Inside a hand pipette, one frame carries the setting nut, the volume counter and a sliding stop. Heights are from the plane on which the lowest counter wheel rests.
- Nut: stainless, 12 mm across, from −8 to 0, knurled and grooved. A clip strikes its lower face. A spring lifts it with 5 N.
- Wheels: three, 16 mm across, stacked from 0 to 18 and read from behind. The lowest needs a 13.6 mm ring to run on.
- Pinions: on a 1.5 mm pin 10.5 mm in front of the axis, the first standing at 3.3.
- Sliding stop: 15.6 mm across, enters 9.5 mm from below; its flange lands at −39 with 6 N.
- Handle: bore radius 9.4 mm at −39, growing 0.01 mm per mm. A conical seat takes the foot, a 1.2 mm key at the front sets the angle, and a cover presses on the top at 18.
- At most 15 g; 4 to 40 °C; 50,000 a year.

PBT with 30% glass is stiff, creeps little under a steady spring and takes up hardly any moisture, so the stops stay where they were calibrated. The part is about 5 cm³: 8 g in this plastic, but 39 g in steel, which rules steel out.

It is moulded round the nut, with 3.5 mm of plastic outside it. The plastic ends 1 mm above the nut's lower face, so the clip strikes steel.

Below, the bore is 15.8 mm at the mouth and guides the stop with 0.1 mm a side. Above, a cage leaves 0.25 mm round the wheels. It is open 6.4 mm wide behind for reading, with a pointer, and 8.2 mm wide in front for the pinions. A bracket and post hold the pin over 4.3 mm and set the first pinion's height.

The notch for the key is 2.6 mm wide at its mouth and narrows to 1.2 mm, so the unit finds its angle as it drops in.

The model, in build123d:

```python
"""Cylinder."""

from build123d import *

DRAFT = 0.01  # mm a mm, on long moulded faces
SUB = Mode.SUBTRACT
ON_BASE = (Align.CENTER, Align.CENTER, Align.MIN)
SEAT_H = 17.5
RIB_W = 1.5
KEY_H = 2.5
DECK_H, CAGE_H, CYLINDER_R, CYLINDER_BORE = 39, 57, 9.6, 15.8
LEAD_D, LEAD_NUT_D, LEAD_NUT_L, ANCHOR_D, ANCHOR_W, ANCHOR_AT = 8, 12, 8, 10.8, 1.5, 3.5
MODULE = 0.75
WHEEL_TEETH = 20
PINION_TEETH = 8
PINION_H = 3.3
DRUM_R = 8
PIN_D = 1.5
PIN_L = 20
RACE_R = 6.8
PIN_SUNK = 1
PINION_Y = -MODULE * (WHEEL_TEETH + PINION_TEETH) / 2


def polygon(plane, *points):
    """A sketch through points (u, v), or (u, v, corner radius)."""
    with BuildSketch(plane) as sketch:
        Polygon(*[p[:2] for p in points], align=None)
        for p in points:
            if len(p) == 3:
                fillet(sketch.vertices().sort_by_distance((*p[:2], 0))[0], p[2])
    return sketch.sketch


def spin(*points, at=(0, 0), mode=Mode.ADD):
    """Revolves a profile of (radius, height) points about an upright axis."""
    return revolve(Pos(*at) * polygon(Plane.XZ, *points), Axis((*at, 0), (0, 0, 1)), mode=mode)


def post(r, z0, z1, at=(0, 0), mode=Mode.ADD):
    """A round boss or hole with draft: radius r at z0, narrowing toward z1."""
    return spin((0, z0), (r, z0), (r - DRAFT * abs(z1 - z0), z1), (0, z1), at=at, mode=mode)


def block(x, y, z, mode=Mode.ADD):
    """A box between pairs of coordinates."""
    with Locations((x[0], y[0], z[0])):
        return Box(x[1] - x[0], y[1] - y[0], z[1] - z[0], align=Align.MIN, mode=mode)


def tube(outside, bore, height):
    with BuildPart() as part:
        spin((bore / 2, 0), (outside / 2, 0), (outside / 2, height), (bore / 2, height))
    return part.part


def make_lead_nut():  # its knurl and groove anchor it in the cylinder
    with BuildPart() as part:
        add(tube(LEAD_NUT_D, LEAD_D, LEAD_NUT_L))
        add(Pos(0, 0, ANCHOR_AT) * tube(LEAD_NUT_D + 1, ANCHOR_D, ANCHOR_W), mode=SUB)
    return part.part


r, bore, foot, cage, boss = CYLINDER_R, CYLINDER_BORE / 2, -DECK_H, CAGE_H - DECK_H, 1 - LEAD_NUT_L
key = RIB_W / 2 - DRAFT * SEAT_H + 0.02
with BuildPart() as part:
    spin((bore, foot), (r - DRAFT * DECK_H, foot), (r, 0), (r - DRAFT * cage, cage), (DRUM_R + 0.25 + DRAFT * cage, cage), (DRUM_R + 0.25, 0),
         (ANCHOR_D / 2, 0), (ANCHOR_D / 2, boss), (bore - DRAFT * (boss - foot), boss))
    add(Pos(0, 0, -LEAD_NUT_L) * make_lead_nut(), mode=SUB)
    for side, half in ((1, 3.2), (-1, 4.1)):  # openings for reading, and for the pinions
        extrude(polygon(Plane.XZ, (-half, 0), (half, 0), (half + 0.2, cage), (-half - 0.2, cage)), 12, dir=(0, side, 0), mode=SUB)
    spin((LEAD_NUT_D / 2, 0), (RACE_R, 0), (RACE_R, 1.2), (LEAD_NUT_D / 2, 1.2))  # the units wheel runs on this ring
    extrude(polygon(Plane.XZ.offset(-8.3), (-0.8, 0), (0.8, 0), (0.15, 1.3), (-0.15, 1.3)), 1.1, dir=(0, 1, 0))  # pointer
    notch = [(key + 0.7, foot), (key, foot + 0.8), (key, foot + KEY_H + 0.6)]  # finds the body's key
    extrude(polygon(Plane.XZ, *notch, *[(-x, z) for x, z in notch[::-1]]), 12, dir=(0, -1, 0), mode=SUB)
    block((-2.5, 2.5), (PINION_Y - 2.2, -8.5), (-2, 0))
    post(2, 0, PINION_H, at=(0, PINION_Y))
    with Locations((0, PINION_Y, -PIN_SUNK)):
        Cylinder(PIN_D / 2 + 0.02, PIN_L, align=ON_BASE, mode=SUB)

result = part.part
```
